Between an outdoor electrics box and its screwed cover we need a seal against splashes and dust. The cover sits on six 12 mm spacers that fix the gap at 2 mm. The box's rim is a flat ledge, 30 mm wide all round, with inner edges 672 mm apart along the length and 370 mm across. At front and rear the ledge's outer 6 mm is the curve of a fold. From the middle, the spacers stand at (±299, ±197) and (±351, 0). The cover is opened often for service, and 240 boxes are built a year.

A gap held by spacers allows a soft seal, because the screws can't crush it. I use foam 3 mm thick, squeezed by a third to 2 mm. It takes up small waves in folded and welded steel and springs back when the cover is lifted.

It is one closed frame, 732 x 418 mm outside and 672 x 370 inside, so no butt joints can leak. The short sides use the full 30 mm ledge. At front and rear the band is only 24 mm wide, since the last 6 mm of the rim curves away and would press on nothing.

Six 12 mm holes go round the spacers. They lie in the middle of the band, with 6 mm of foam on each side at front and rear and 9 mm at the ends, so the seal passes them unbroken. A rule die cuts outline and holes in one stroke.

The part in FreeCAD (millimetres):

```python
"""Lid gasket."""

import FreeCAD as App
import Part
from FreeCAD import Vector

LEG_X = 366
BOX_D = 430
LEDGE_W = 30
FOAM_T = 3
SPACER_D = 12
LID_END_SCREWS = [(x, y * (BOX_D / 2 - 18)) for x in (-299, 299) for y in (-1, 1)]
LID_SIDE_SCREWS = [(x * (LEG_X - LEDGE_W / 2), 0) for x in (-1, 1)]


def rounded_plate(width, depth, radius):
    plate = Part.makeBox(width, depth, FOAM_T, Vector(-width / 2, -depth / 2, 0))
    corners = [e for e in plate.Edges if e.BoundBox.ZLength > FOAM_T / 2]
    return plate.makeFillet(radius, corners)


# foam, squeezed to the lid's gap
gasket = rounded_plate(2 * LEG_X, BOX_D - 12, 6)
gasket = gasket.cut(rounded_plate(2 * (LEG_X - LEDGE_W), BOX_D - 2 * LEDGE_W, 6))
for x, y in LID_END_SCREWS + LID_SIDE_SCREWS:
    gasket = gasket.cut(Part.makeCylinder(SPACER_D / 2, FOAM_T + 2, Vector(x, y, -1)))

result = gasket
Part.show(result)
```
